This is the travelling beam of an upright belt-driven axis. It carries the tool and slides past a fixed carriage. Datum: middle of the underside, y across, z up.
- Length 1,320 mm; other strokes are ordered too. 400 a year, indoors.
- The carriage's deck passes at z = 63.
- Two guide rails, 15 wide, stand on the flanks at y ±23.5, lower edges at z = 24.5, parallel within 0.02. Their blocks sweep z 15 to 49, outward from y 28.
- Rail screws pull on nut strips 7.94 × 4, outer faces at y ±21.
- Belt 40 wide, teeth down to z = 56.4. Rollers 44 wide dip to z = 58.
- Each end: four M5 screws at y ±32, z 6 and 55. A clamp plate 40.6 wide pushes on the end from z = 52 upward with 2.6 kN.
- Switching flags can go on either flank, y ±40, on M3 square nuts (5.5 × 1.8) at z = 9.
- Underside: M6 hammer nuts, framing slot 8, at y ±20.

Slots, channel and screw ports all run the full length, so I extrude the beam in 6063. At 528 m a year the die pays, and any stroke is sawn from the same bar.

The flanks are recessed 36 mm high, 1 mm clear of the blocks above and below, so that these sink 12 mm into the 80 mm width. An extrusion won't hold 0.02 mm, so the rail seats carry 0.5 mm of stock. They are milled together with a shoulder 3 mm high, against which each rail is clamped.

The belt channel is 46 mm wide, 1 mm clear of the rollers on each side, and its floor at z = 55 leaves 1.4 mm under the teeth. One hollow chamber saves weight, with walls of about 3 mm; it narrows beside the nut strips to keep a wall behind their slots. Its roof, from z = 52 to 55, meets the clamp plate: 2,600 / (3 × 40.6) = 21 MPa. The four ports come out at tapping size and are threaded 14 mm deep at each end.

The model, in build123d:

```python
"""Beam."""

from functools import cache
from build123d import *

BOTH = (-1, 1)
UP = (Align.CENTER, Align.CENTER, Align.MIN)
TAP_DRILL = {3: 2.5, 4: 3.3, 5: 4.2, 6: 5, 8: 6.8, 12: 10.2}
BEAM_L, BEAM_W, BEAM_H = 1320, 80, 62
RAIL_Z = 32
RECESS_H, RECESS_Y = 36, 24
SEAT_W, SEAT_Y = 16, 23.5
RAIL_SHOULDER_H, RAIL_SHOULDER_T, RAIL_SHOULDER_STOCK = 3, 4, 0.5  # each rail's reference edge
CHANNEL_W, CHANNEL_Z = 46, 55
PORT_Y, PORT_Z, PORT_SLIT, PORT_THREAD = 32, (6, 55), 2.2, 14
BEAM_WALL, BEAM_R = 3, 0.5
STRIP_SLOT = (5, 2.5, 9, 5.3)  # opening, lip, width and depth of a T-slot
FRAME_SLOT, FRAME_SLOT_Y = (8.2, 2.2, 16.5, 6.8), 20  # slot 8 of European framing, for its M6 hammer nuts, 40 apart
CAM_SLOT, CAM_Z = (3.4, 1.6, 5.9, 2.4), 9
CHAMBER_Y, CHAMBER_Z, CHAMBER_WAIST = 21, (11.5, 52), 13
RAIL_W = 15
RAIL_SHOULDER_Z = RAIL_Z - RAIL_W / 2


def facing(point, normal, x_dir=None):
    """A place whose z axis points along normal."""
    return Location(Plane(point, x_dir or ((0, 1, 0) if normal[0] else (1, 0, 0)), normal))


def grid(us, vs):
    return [(u, v) for u in us for v in vs]


def mirrored(value):
    return (-value, value)


def drilled(d, depth):
    return Solid.make_cylinder(d / 2, depth, -Plane.XY)


def t_slot(opening, lip, width, depth):
    """A T-slot whose mouth lies on y = 0 and which runs in toward +y."""
    half = [(opening / 2, -1), (opening / 2, lip), (width / 2, lip), (width / 2, lip + depth)]
    return Face(Wire.make_polygon([(x, y, 0) for x, y in half + [(-x, y) for x, y in reversed(half)]]))


@cache
def beam_section():
    """The extruded section, across (y, z)."""
    low, high = CHAMBER_Z
    boss = STRIP_SLOT[2] / 2 + BEAM_WALL
    well = FRAME_SLOT_Y - FRAME_SLOT[2] / 2 - BEAM_WALL
    chamber = [(well, BEAM_WALL), (well, low), (CHAMBER_Y, low), (CHAMBER_Y, RAIL_Z - boss), (CHAMBER_WAIST, RAIL_Z - boss),
               (CHAMBER_WAIST, RAIL_Z + boss), (CHAMBER_Y, RAIL_Z + boss), (CHAMBER_Y, high)]
    with BuildSketch() as profile:
        Rectangle(BEAM_W, BEAM_H, align=(Align.CENTER, Align.MIN))
        with Locations(*[(s * BEAM_W / 2, RAIL_Z) for s in BOTH]):
            Rectangle(BEAM_W - 2 * RECESS_Y, RECESS_H, mode=Mode.SUBTRACT)
        with Locations((0, BEAM_H)):
            Rectangle(CHANNEL_W, 2 * (BEAM_H - CHANNEL_Z), mode=Mode.SUBTRACT)
        Polygon(*chamber, *[(-y, z) for y, z in reversed(chamber)], align=None, mode=Mode.SUBTRACT)
        with Locations(*[(y, RAIL_SHOULDER_Z + RAIL_SHOULDER_STOCK) for y in mirrored(RECESS_Y)]):
            Rectangle(2 * (SEAT_Y + RAIL_SHOULDER_H - RECESS_Y), RAIL_SHOULDER_T + RAIL_SHOULDER_STOCK, align=(Align.CENTER, Align.MAX))
        for s in BOTH:
            add(Pos(s * RECESS_Y, RAIL_Z) * Rot(0, 0, 90 * s) * t_slot(STRIP_SLOT[0], STRIP_SLOT[1] + RECESS_Y - SEAT_Y, *STRIP_SLOT[2:]), mode=Mode.SUBTRACT)
            add(Pos(s * BEAM_W / 2, CAM_Z) * Rot(0, 0, 90 * s) * t_slot(*CAM_SLOT), mode=Mode.SUBTRACT)
            add(Pos(s * FRAME_SLOT_Y, 0) * t_slot(*FRAME_SLOT), mode=Mode.SUBTRACT)
        fillet(profile.vertices(), BEAM_R)
        with Locations(*grid(mirrored(PORT_Y), PORT_Z)):
            Circle(TAP_DRILL[5] / 2, mode=Mode.SUBTRACT)
        with Locations(*[(s * PORT_Y, BEAM_H) for s in BOTH]):
            Rectangle(PORT_SLIT, 2 * (BEAM_H - PORT_Z[1]), mode=Mode.SUBTRACT)
    return profile.face()


profile = Plane.YZ * beam_section()
with BuildPart() as beam:
    extrude(profile, BEAM_L / 2, both=True)
    with Locations(*[(0, y, RAIL_SHOULDER_Z) for y in mirrored(BEAM_W / 2)]):  # both rail seats and their shoulders, parallel within 0.02
        Box(BEAM_L, BEAM_W - 2 * SEAT_Y, SEAT_W, align=UP, mode=Mode.SUBTRACT)
    with Locations(*[facing((s * BEAM_L / 2, y, z), (s, 0, 0)) for s in BOTH for y, z in grid(mirrored(PORT_Y), PORT_Z)]):
        add(drilled(5, PORT_THREAD), mode=Mode.SUBTRACT)

result = beam.part
```
